Design the wiper that closes each end of a greased linear ball bearing in a wood router. Depths count inward from the sleeve's end face.

- Shaft: 20 mm, ground, sliding both ways at up to 1 m/s. Drag should stay under about 2.5 N a seal.
- Sleeve: a mouth of 28.5 mm, with a groove 29 mm across between depths 1.1 and 2.4 mm.
- Inner stop: a steel ring whose face lies at depth 2.4 mm.
- Stiffener: a steel washer, 27 mm outside, 22.5 mm bore and 0.3 mm thick, which lies against that stop and becomes one with this part.
- Nothing may stand out of the sleeve's end.
- It keeps fine dust out and grease in, without pressure, at 0 to 60 °C.
- Service staff prise it out and press in a new one by hand.

Grease and 0 to 60 °C suit nitrile rubber. It is compression moulded straight onto the primed washer, which lies flush in the back face.

The lip's bore is 19.7 mm, 0.3 mm under the shaft: enough to touch all round while keeping the drag low, which a test must confirm. The lip points outward, so it scrapes dust away from the bearing, and it ends in a land 0.3 mm long. It rises 0.5 mm above the 1.1 mm body, so its tip stays 0.8 mm below the sleeve's end.

The back starts at 28.1 mm, which enters the 28.5 mm mouth, and widens to a 29.4 mm bead. The bead gives way in the mouth, then snaps into the 29 mm groove with 0.2 mm of squeeze a side. Being rubber, it comes out again when prised.

The model, in build123d:

```python
"""Seal. Z = 0 is its back face, at depth 2.4 mm in the sleeve; +Z points out of the sleeve."""

from build123d import *

SEAL_D = 29.4  # squeezed in its groove
SEAL_NOSE_D = 28.1  # leads it into the mouth
SEAL_T = 1.1
BEAD_W = 0.25
LIP_D = 19.7  # grips the shaft
LIP_TOP_D = 21
LIP_FOOT_D = 22.4
LIP_BACK_D = 21.2
LIP_H = 0.5
LIP_LAND = 0.3
WASHER_D = 27
WASHER_BORE = 22.5
WASHER_T = 0.3


def make_seal_washer():
    with BuildPart() as washer:
        with BuildSketch():
            Circle(WASHER_D / 2)
            Circle(WASHER_BORE / 2, mode=Mode.SUBTRACT)
        extrude(amount=WASHER_T)
    return washer.part


washer, tip = make_seal_washer(), SEAL_T + LIP_H
with BuildPart() as seal:
    with BuildSketch(Plane.XZ):
        Polygon((LIP_BACK_D / 2, 0), (SEAL_NOSE_D / 2, 0), (SEAL_D / 2, SEAL_T - BEAD_W),
                (SEAL_D / 2, SEAL_T), (LIP_FOOT_D / 2, SEAL_T), (LIP_TOP_D / 2, tip),
                (LIP_D / 2, tip), (LIP_D / 2, tip - LIP_LAND), align=None)
    revolve(axis=Axis.Z)
    add(washer, mode=Mode.SUBTRACT)

result = seal.part
```
